- Clear outer cover of a pet camera's lamp. It lets out white light and also infrared, which should spread as widely as the LEDs send it.
- 120,000 a year; two per product.
- Datum: centre of the ball-shaped body, z outward along the lamp's axis. Skin radius 47.5 mm.
- Visor hole: 8.4 x 16.8 mm with round ends, long side along y. Under the skin its +x side flares inward, at 40° to z; the -x side runs straight.
- Reflector: lies behind, its outer face at 46.4 mm radius. Two bores of 2.8 to 2.9 mm stand at x = ±2.1, y = 0.
- Infrared LEDs: at the bottom of those bores, on a board at z = 42.3. Keep 1 mm above the board free.
- Cats and falls will knock it.

Infrared LEDs at the bottom of a narrow bore would light only a narrow cone. So the window carries two light pipes, 2.3 mm across at the tip, that reach down the bores to 1.2 mm above the board. They bring the light to the skin before it spreads.

Polycarbonate is clear and takes knocks. The window is a 1.1 mm shell that follows the ball outside and the reflector inside, so the skin stays smooth. Its outline is 0.15 mm smaller than the visor's hole. The pipes widen slightly toward their roots for draft and keep about 0.25 mm all round in the bores.

The mould gates it low on the long edge at +x, below the skin. There the hole's flare has room for the gate mark; at the straight side the gap is only 0.075 mm, so the window goes in with its gate toward the flare. Glue on the reflector's face holds it.

The part in CadQuery (millimetres):

```python
"""Lamp window."""

from math import radians, tan
import cadquery as cq

BALL_R = 47.5
DRAFT = 0.75
LAMP_W = 8.4
LAMP_H = 16.8
WINDOW_T = 1.1
INFRARED_X = 2.1
PIPE_D, PIPE_GAP = 2.3, 1.2  # a light pipe in each bore, its tip so far above the board
LAMP_SEAT = 42.3


def lamp_ball(r):
    return cq.Workplane("XZ").sphere(r)


def post(d, tip, root, draft=DRAFT):
    """A boss or a cored hole, d across at its tip, growing toward its root."""
    way = cq.Vector(*root) - cq.Vector(*tip)
    root_r = d / 2 + way.Length * tan(radians(draft))
    return cq.Workplane(obj=cq.Solid.makeCone(d / 2, root_r, way.Length, cq.Vector(*tip), way))


window = (
    cq.Workplane("XY")
    .workplane(offset=BALL_R - 3)
    .slot2D(LAMP_H - 0.15, LAMP_W - 0.15, 90)
    .extrude(4)
    .intersect(lamp_ball(BALL_R))
    .cut(lamp_ball(BALL_R - WINDOW_T))
)
for x in (INFRARED_X, -INFRARED_X):  # light pipes: the infrared leaves the skin as widely as it leaves its LED
    window = window.union(post(PIPE_D, (x, 0, LAMP_SEAT + PIPE_GAP), (x, 0, BALL_R - WINDOW_T / 2)))

result = window
```
